A 120 mm fan, rated at 135 m³/h in free air, sits inside the rear wall of our instrument, behind a plain 114 mm hole. We need a guard over that hole on the outside. It must keep fingers off the blades and let the fan's air pass.

Measure from the fan's axis on the wall's outer face. Four M4 screws on a 105 mm square run through guard, wall and fan. Sleeves of 8 mm diameter on these screws, between guard and wall, take the clamping force.

Seen from the front of the instrument, a side panel's flange begins 67 mm to the left. Rivet heads begin 72 mm below the axis, and the top cover's edge is 105 mm above it. The guard bears no load except a hand leaning on it when someone reaches for the hoses. Air at 15 to 35 °C, warmer when it leaves the cabinet. Make it for 500 instruments a year, one on each.

A flat grille on the wall could use only the area in front of the 114 mm hole. I make a shallow box instead, 126 mm square and 17 mm deep. The 15 mm of space inside lets air reach openings that lie outside the hole.

The face has 165 square openings of 6 mm at a pitch of 8 mm: thirteen rows of thirteen, less the four corners. They open 165 × 35 mm² = 58 cm². A fingertip can enter 6 mm a little, but ISO 13857 allows a square opening of that width if the danger lies at least 5 mm behind it. Here the space inside is 15 mm deep, and the fan lies behind the wall. Openings of 8 mm would need all of these 15 mm, and a hand that bends the face would use them up.

Slots that no finger can enter would open too little for this fan: 54 of them, 31 × 2.2 mm, make 36 cm². Its 135 m³/h would leave at 10.4 m/s, which takes at least ½ × 1.2 × 10.4² = 65 Pa, and a 120 mm fan of this kind builds up only about 50 Pa. Such slots would cut the flow to about half.

Through 58 cm² the full flow would leave at 6.5 m/s, which takes at least ½ × 1.2 × 6.5² = 25 Pa. But air narrows as it leaves a sharp-edged opening, here to about 0.7 of the opening's area, so it really takes about 25 / 0.7² = 51 Pa. At six tenths of the flow this falls to 18 Pa. If the fan's pressure falls evenly from 50 Pa at no flow to nothing in free air, it still gives 20 Pa there. So about six tenths of the rated flow passes.

Bars 2 mm wide and 2 mm thick remain between the openings, in both directions. Such a bar yields at 160 MPa × 1.33 mm³ = 213 N·mm. It spans 122 mm between the rims, and its ends can turn. Under a palm 80 mm wide in the middle it bears 213 / (122/4 − 80/8) = 10.4 N. The palm rests on ten bars each way, which together bear about 200 N. A person who leans on a hand easily puts 100 N on it, and sheet of 1 mm would bear only about 50 N. At 200 N the face bends in by about 3.5 mm, which leaves more than 11 mm to the fan.

The box is 2 mm aluminium 5052-H32, laser-cut and bent on four sides, then tumbled to take off the burrs. This alloy bends round a 2 mm radius without cracking and needs no paint indoors. The four rims rest on the wall and close the sides, but for a 5.7 mm slit at each corner. ISO 13857 asks for 10 mm between such a slit and the danger, and the wall's hole begins 23 mm away.

The screw holes are 4.5 mm. The openings end 5.8 mm short of the sleeves, so the sleeves press on whole sheet. At 63 mm from axis to side, the hood stays 4 mm away from the panel's flange.

The model, in build123d:

```python
"""Fan hood. The origin is on the fan's axis at the hood's outer face, 17 mm outside the wall; z points to the wall, y up."""

from build123d import *

FWD = (1, 0, 0)
AFT = (-1, 0, 0)
RIGHT = (0, 1, 0)
UP = (0, 0, 1)
BELOW = (Align.CENTER, Align.CENTER, Align.MAX)
CUT = Mode.SUBTRACT


def at(point, way=UP, x_dir=None):
    """A place whose z axis looks along way."""
    return Plane(point, x_dir=x_dir or (RIGHT if way[0] else FWD), z_dir=way).location


DEPTH = 600
SKIN = 1
REAR = SKIN - DEPTH / 2
VENT_W = 6  # the most that ISO 13857 allows a square opening 5 mm from the danger
VENT_PITCH = 8
FAN_PITCH = 105
FAN_HOOD = 126
FAN_HOOD_D = 17
HOOD_T = 2  # bears a leaning hand
FAN_Y = -78
FAN_Z = 316
HOOD = at((REAR - FAN_HOOD_D, FAN_Y, FAN_Z), FWD)
FAN_CORNERS = GridLocations(FAN_PITCH, FAN_PITCH, 2, 2).local_locations
HOOD_SCREWS = [at((REAR - FAN_HOOD_D, FAN_Y, FAN_Z), AFT) * p for p in FAN_CORNERS]


def slab(w, h, r, low, high, centre=(0, 0), taper=0):
    with BuildPart() as p:
        with BuildSketch(Plane.XY.offset(low)), Locations(centre):
            RectangleRounded(w, h, r) if r else Rectangle(w, h)
        extrude(amount=high - low, taper=taper)
    return p.part


def within(place, spots):
    """Spots of the product, as the piece at place sees them."""
    return Locations(*[place.inverse() * spot for spot in spots])


def holes(place, spots, d, depth=6):
    with within(place, spots):
        Cylinder(d / 2, depth, align=BELOW, mode=CUT)


def folded(line, t, width, radius):
    """A strip along x, bent to a middle line of (y, z)."""
    with BuildPart() as p:
        with BuildLine(Plane.YZ.offset(-width / 2)) as path:
            FilletPolyline(*line, radius=radius + t / 2)
        with BuildSketch(Plane((0, *line[0]), x_dir=FWD, z_dir=Vector(0, *line[1]) - Vector(0, *line[0]))):
            Rectangle(width, t)
        sweep(path=path.line)
    return p.part


def tray(w, h, t, walls, lip=0):
    """A sheet pan on z = 0. walls: flange heights at +x, +y, -x, -y; those at y may have a lip."""
    east, north, west, south = (3 * t * bool(wall) for wall in walls)
    flat_w, flat_h, x, y = w - east - west, h - north - south, (west - east) / 2, (south - north) / 2
    with BuildPart() as p:
        add(slab(flat_w, flat_h, 0, 0, t, (x, y)))
        for k, (high, edge) in enumerate(zip(walls, ((w / 2, y), (x, h / 2), (-w / 2, y), (x, -h / 2)))):
            if high:
                top = [(-t / 2, high - t / 2), (lip, high - t / 2)] if lip and k % 2 else [(-t / 2, high)]
                add(Pos(*edge) * Rot(Z=90 * k - 90) * folded([(-3 * t, t / 2), (-t / 2, t / 2), *top], t, flat_w if k % 2 else flat_h, t))
    return p.part


def vents(reach):
    """Square openings, reach of them to each side of the middle one. The corners stay whole for the screws."""
    steps = range(-reach, reach + 1)
    with BuildPart() as p:
        with BuildSketch(), Locations(*[(VENT_PITCH * x, VENT_PITCH * y) for x in steps for y in steps if abs(x * y) < reach**2]):
            RectangleRounded(VENT_W, VENT_W, 1)
        extrude(amount=2 * HOOD_T, both=True)
    return p.part


with BuildPart() as p:
    add(tray(FAN_HOOD, FAN_HOOD, HOOD_T, (FAN_HOOD_D,) * 4))
    add(vents(6), mode=CUT)
    holes(HOOD, HOOD_SCREWS, 4.5)

result = p.part
```
